We need the first pinion of a servo's gear train, 3,000 a year. It sits on the motor's 1.5 mm shaft, which has a flat 0.6 mm from the axis over its last 2.0 mm. Take the inner end of that flat as zero.

It drives a steel wheel of 47 teeth, module 0.3, 20°, profile shift −0.5, whose axis is 8.4 mm away and whose face runs from 0.8 to 1.6 mm. The pinion turns in a fixed bore 4 mm across with a roof at 2.4 mm.

Peak torque is 28 mN m, and speed reaches 26,000 rpm, in grease. The rotor behind it is delicate and has no thrust bearing, so nothing may be pushed or hammered onto the shaft.

The centre distance leaves a pitch radius of 1.35 mm, which is 9 teeth. So few teeth would be undercut, and a shift of +0.5 prevents that and matches the wheel's −0.5. At full height the teeth would then end in an edge of 0.02 mm, so I shorten them to an addendum of 0.8 module. That leaves a land of 0.14 mm and a tip circle of 3.48 mm, 0.26 mm clear of the bore.

Peak torque puts 21 N on a tooth. The steel is 16MnCr5: turned, the bore broached, the teeth hobbed, then case-hardened.

The bore copies the shaft with its flat, 0.03 mm larger across. The pinion slides on until it meets the end of the flat and is bonded there, so no press force reaches the rotor, and the flat carries the torque. It is 2.0 mm long, the whole flat, which takes in the wheel's face with 0.4 mm or more over at each end.

The part in CadQuery (millimetres):

```python
"""Motor pinion. It slides onto the flatted shaft as far as the flat's end and is bonded there, so that nothing presses on the rotor."""

from math import acos, cos, pi, radians, sin, sqrt, tan
import cadquery as cq


class Teeth:
    def __init__(self, module, count, shift, addendum=0.9, pressure=20):
        self.module = module
        self.count = count
        self.shift = shift
        self.addendum = addendum
        self.pressure = pressure

    @property
    def pitch(self):
        return self.module * self.count / 2

    @property
    def tip(self):
        return self.pitch + self.module * (self.addendum + self.shift)

    @property
    def root(self):
        return self.pitch - self.module * (1.25 - self.shift)


FINE_SHIFT = 0.5
MOTOR_PINION = Teeth(0.3, 9, FINE_SHIFT, 0.8)
BACKLASH = 0.015  # off the teeth of each gear
MOTOR_PINION_LENGTH = 2
RUNNING = 0.03
MOTOR_SHAFT = 1.5
MOTOR_FLAT = 0.6


def polar(radius, angle):
    return radius * cos(angle), radius * sin(angle)


def flank_angle(teeth, radius, thinner):
    """Half the angle that an involute tooth takes up at that radius."""
    pressure = radians(teeth.pressure)
    roll = acos(min(1, teeth.pitch * cos(pressure) / radius))
    thickness = teeth.module * (pi / 2 + 2 * teeth.shift * tan(pressure)) - thinner
    return thickness / (2 * teeth.pitch) + tan(pressure) - pressure - tan(roll) + roll


def gear_outline(teeth):
    """Involute teeth, the first of them on +x."""
    foot = max(teeth.root, teeth.pitch * cos(radians(teeth.pressure)))
    radii, step = (foot, (foot + teeth.tip) / 2, teeth.tip), 2 * pi / teeth.count
    half = flank_angle(teeth, foot, BACKLASH)
    outline = cq.Workplane("XY").moveTo(*polar(teeth.root, -half))
    for middle in (step * k for k in range(teeth.count)):
        rising, falling = ([polar(r, middle + side * flank_angle(teeth, r, BACKLASH)) for r in radii] for side in (-1, 1))
        if foot > teeth.root:
            outline = outline.lineTo(*rising[0])
        outline = (
            outline.threePointArc(rising[1], rising[2])
            .threePointArc(polar(teeth.tip, middle), falling[2])
            .threePointArc(falling[1], falling[0])
        )
        if foot > teeth.root:
            outline = outline.lineTo(*polar(teeth.root, middle + half))
        outline = outline.threePointArc(
            polar(teeth.root, middle + step / 2), polar(teeth.root, middle + step - half)
        )
    return outline.close()


def motor_pinion_bore():
    """The section of the motor's shaft, its flat toward +x, with room for the retaining compound."""
    radius = (MOTOR_SHAFT + RUNNING) / 2
    flat = MOTOR_FLAT + RUNNING / 2
    half_width = sqrt(radius**2 - flat**2)
    return (
        cq.Workplane("XY")
        .moveTo(flat, half_width)
        .threePointArc((-radius, 0), (flat, -half_width))
        .close()
    )


gear = gear_outline(MOTOR_PINION).extrude(MOTOR_PINION_LENGTH)
gear = gear.cut(motor_pinion_bore().extrude(MOTOR_PINION_LENGTH))

result = gear
```
